Under a toy drone's belly lies a bay for its lithium cell. Design what closes it.

- Datum: the front edge of the bay's opening, on the centreline, at the underside of the belly. x runs aft, z up.
- The opening is 45.1 long and 26.2 wide.
- At y = ±10 its front wall has openings 4.4 wide, up to z = 1.8. Ahead of x = −0.8 the belly's floor is 0.7 thick, with free room above it.
- A brass M1.6 nut sits at x = 48.4, from z = 2.9 to 4.9. Round it the belly has a recess 5 wide and 0.8 deep, which joins the opening.
- The 13 g cell rests on the part at z = 0.8, from x = 1.5 to 38.5. A hard landing of 25 g makes that 3.2 N.
- Only a tool may open it, and the fastener must stay with it.
- The cell warms in use and needs air.
- 100,000 a year.

One screw is enough if the other end hooks in. Two tongues, 4 mm wide, pass through the front wall and reach 1.5 mm over the belly's floor. A tab at the rear takes the M1.6 screw. Its hole is 1.4 mm, smaller than the thread, so a screw with a thin waist turns freely but can't fall out.

The plate is 0.8 mm PP, injection moulded, with 0.2 to 0.3 mm of play round its edge. Eight slots of 16 × 3 mm let air to the cell, and they also weaken the plate. Two outside ribs in line with the tongues therefore stiffen it, each 0.8 wide and 1.2 deep. A cross rib at the rear leads their load in to the single screw.

In the hard landing, the cell presses with 3.2 N on 37 mm of the plate, which spans 49.2 mm from the edge of the belly's floor to the screw. Taken at mid-span, that bends the plate with 3.2 / 4 × (49.2 − 37 / 2) = 25 N mm. Beside the slots, 13.8 mm of the plate's width and the two ribs are left, with a section modulus of 1.7 mm³. That makes 15 MPa at the ribs' edges, half of PP's yield stress of about 30 MPa.

The tab is thickened to 1.2 mm under the screw's head. The tongues stand higher than the plate, each on a short step.

The part in CadQuery (millimetres):

```python
"""Cell door. Here x runs aft from the craft's nose and z up from the ground: the brief's datum lies at x = 62.5, z = 46.3."""

import cadquery as cq

PIN_DRAFT = 0.6
WALL = 0.7  # PP shells
FLOOR_Z = 46.3
BAY_FROM = 62.5
BAY_TO = 107.6
BAY_W = 26.2
DOOR_T, DOOR_BOSS, TONGUE_Y, TONGUE_W, DOOR_SCREW_X, DOOR_PLAY = 0.8, 0.4, 10, 4, 110.9, 0.2
DOOR_HOLE = 1.4


def block(x0, x1, width, start, end, radius=0.6, y=0):
    """A rounded block with draft, which has its sizes at start and narrows toward end."""
    outline = cq.Sketch().rect(x1 - x0, width).vertices().fillet(radius)
    return (
        cq.Workplane("XY", origin=((x0 + x1) / 2, y, start))
        .placeSketch(outline)
        .extrude(end - start, taper=PIN_DRAFT)
    )


middle = (BAY_FROM + BAY_TO) / 2

tab = (
    cq.Workplane("XY", origin=(DOOR_SCREW_X - 3, 0, FLOOR_Z - DOOR_BOSS))
    .slot2D(2 * 3 + 4.6, 4.6)
    .extrude(DOOR_BOSS + DOOR_T)
)
tongues = (
    cq.Workplane("XY")
    .pushPoints([(BAY_FROM - 0.5, y, FLOOR_Z + WALL + 0.05 + DOOR_T / 2) for y in (TONGUE_Y, -TONGUE_Y)])
    .box(3.6, TONGUE_W, DOOR_T)
    .edges("<X")
    .edges("<Z")
    .chamfer(0.3)
)
tongue_roots = (
    cq.Workplane("XY")
    .pushPoints([(BAY_FROM + 0.8, y, FLOOR_Z + DOOR_T) for y in (TONGUE_Y, -TONGUE_Y)])
    .box(1, TONGUE_W, DOOR_T)
)

door = (
    block(BAY_FROM + 1.5 * DOOR_PLAY, BAY_TO - DOOR_PLAY, BAY_W - 2 * DOOR_PLAY, FLOOR_Z + DOOR_T, FLOOR_Z)
    .union(tab)
    .union(tongues)
    .union(tongue_roots)
)
for y in (TONGUE_Y, -TONGUE_Y):
    door = door.union(block(BAY_FROM + 2, BAY_TO - 1, WALL + 0.1, FLOOR_Z + 0.1, FLOOR_Z - 1.2, 0.3, y=y))
door = door.union(
    block(BAY_TO - 1.6 - WALL, BAY_TO - 1.5, 2 * TONGUE_Y, FLOOR_Z + 0.1, FLOOR_Z - 1.1, 0.3)
)  # it leads the cell's weight from the ribs to the screw

screw_hole = (
    cq.Workplane("XY", origin=(DOOR_SCREW_X, 0, FLOOR_Z - DOOR_BOSS))
    .circle(DOOR_HOLE / 2)
    .extrude(DOOR_BOSS + DOOR_T)
)
vents = (
    cq.Workplane("XY", origin=(middle - 2, 0, FLOOR_Z - DOOR_BOSS))
    .rarray(18, 4.6, 2, 4)
    .slot2D(16, 3)  # the cell's vents
    .extrude(DOOR_BOSS + DOOR_T)
)

result = door.cut(screw_hole).cut(vents)
```
